Both the elbow and the wrist of a small robot arm are geared down by two belts in series, and this intermediate pulley, the same in both joints, takes a 3:1 first stage from a flanged 16-tooth HTD 3M motor pulley and drives the second stage with 20 teeth of GT3 profile. It spins on a fixed 5 mm axle with two ball bearings 5 x 11 x 5 mm; from the axle's free end, the 6 mm belts are centred at 3.5 and 10.5 mm in the elbow and, with the pulley inverted, at 9 and 2 mm in the wrist; the axle's deck is at 15 mm. The tighter of its two housings is 48.6 mm across, belt included, and the elbow's motor loads it most, with 0.42 N m x 3 / 9.55 mm = 132 N in the second belt; 300 a year, two per robot.

Three times 16 teeth gives 48, and with its belt that wheel is 47.4 mm across. Fifty teeth would be 49.3 mm and would rub in the 48.6 mm housing. Both wheels are one piece of 6061 aluminium, turned, with the grooves milled afterwards, then anodised, so no joint between them has to carry the torque.

The bearings sit in 11 mm bores from either end, against a 2.5 mm shoulder between them. One lies under the first belt and the other under the second, so neither belt's pull overhangs its bearing. 

Each toothed face is 7 mm wide for a 6 mm belt. The large wheel's side guides the second belt on one edge. On the other, a 14 mm spigot, 0.5 mm high, centres a thin glued flange; made in one piece, that flange would block the cutter's way along the grooves. The large wheel has no flanges, since the motor pulley already guides its belt.

The model, in build123d:

```python
"""Step pulley."""

import math
from build123d import *

PITCH = 3
CORD = 0.38
GROOVE_W = 1.9
GROOVE_H = 1.3
FLANK = 10
TOOTH_R = 0.3
FACE = 7
GROOVES = {"HTD": (GROOVE_W, GROOVE_H, TOOTH_R), "GT3": (1.7, 1.14, 0.25)}
STEP_DRIVE, ELBOW_DRIVE = (16, 48, 64), (20, 66, 128)  # the elbow's two stages
STEP_SEAT = 7.5
SMALL_D = 11
SMALL_H = 5
FLANGE_T = 0.5
SPIGOT_D = 14
CUT = Mode.SUBTRACT


def polar(r, *angles):
    return [(r * math.cos(math.radians(a)), r * math.sin(math.radians(a))) for a in angles]


def tip_r(teeth):
    return teeth * PITCH / math.tau - CORD


def link(r1, r2, length):
    """The outline round a circle at the origin and one further along x."""
    turn = math.degrees(math.acos((r1 - r2) / length))
    near = polar(r1, turn, 180, -turn)
    far = [(x + length, y) for x, y in polar(r2, -turn, 0, turn)]
    return Face(Wire([Edge.make_three_point_arc(*near), Edge.make_line(near[2], far[0]), Edge.make_three_point_arc(*far), Edge.make_line(far[2], near[0])]))


def turned(section):
    """Revolves (r, z) points about z."""
    revolve(Face(Wire.make_polygon([(r, 0, z) for r, z in section])), Axis.Z)


def belt_groove(teeth, profile):
    """A wheel's rim with one groove: round root, flared flanks, rounded tips."""
    width, depth, tip = GROOVES[profile]
    r = width / 2
    with BuildSketch() as rim:
        Circle(tip_r(teeth))
        add(Pos(tip_r(teeth) - depth + r, 0) * link(r, r + 2 * math.sin(math.radians(FLANK)), 2), mode=CUT)
        fillet(rim.vertices().group_by(Axis.X)[-1], tip)
    return rim.sketch


def belt_grooves(teeth, z, profile="HTD"):
    r, turn = tip_r(teeth), Rot(0, 0, 360 / teeth)
    *groove, rim = belt_groove(teeth, profile).edges().sort_by(SortBy.LENGTH)
    start, end = rim.vertices().sort_by(Axis.Y)
    land = Edge.make_three_point_arc(end.center(), polar(r, 180 / teeth)[0], (turn * start).center())
    outline = Wire([Rot(0, 0, 360 * k / teeth) * edge for k in range(teeth) for edge in (*groove, land)])
    with Locations((0, 0, z)):
        add(Solid.extrude(Face(Wire.make_circle(r + 1), [outline]), (0, 0, FACE)), mode=CUT)


STEP_PULLEY = [(SMALL_D / 2, 0), (tip_r(STEP_DRIVE[1]), 0), (tip_r(STEP_DRIVE[1]), FACE), (tip_r(ELBOW_DRIVE[0]), FACE), (tip_r(ELBOW_DRIVE[0]), 2 * FACE), (SPIGOT_D / 2, 2 * FACE),
               (SPIGOT_D / 2, 2 * FACE + FLANGE_T), (SMALL_D / 2, 2 * FACE + FLANGE_T), (SMALL_D / 2, STEP_SEAT), (4.75, STEP_SEAT), (4.75, SMALL_H), (SMALL_D / 2, SMALL_H)]

with BuildPart() as pulley:
    turned(STEP_PULLEY)
    belt_grooves(STEP_DRIVE[1], 0)
    belt_grooves(ELBOW_DRIVE[0], FACE, "GT3")

result = pulley.part
```
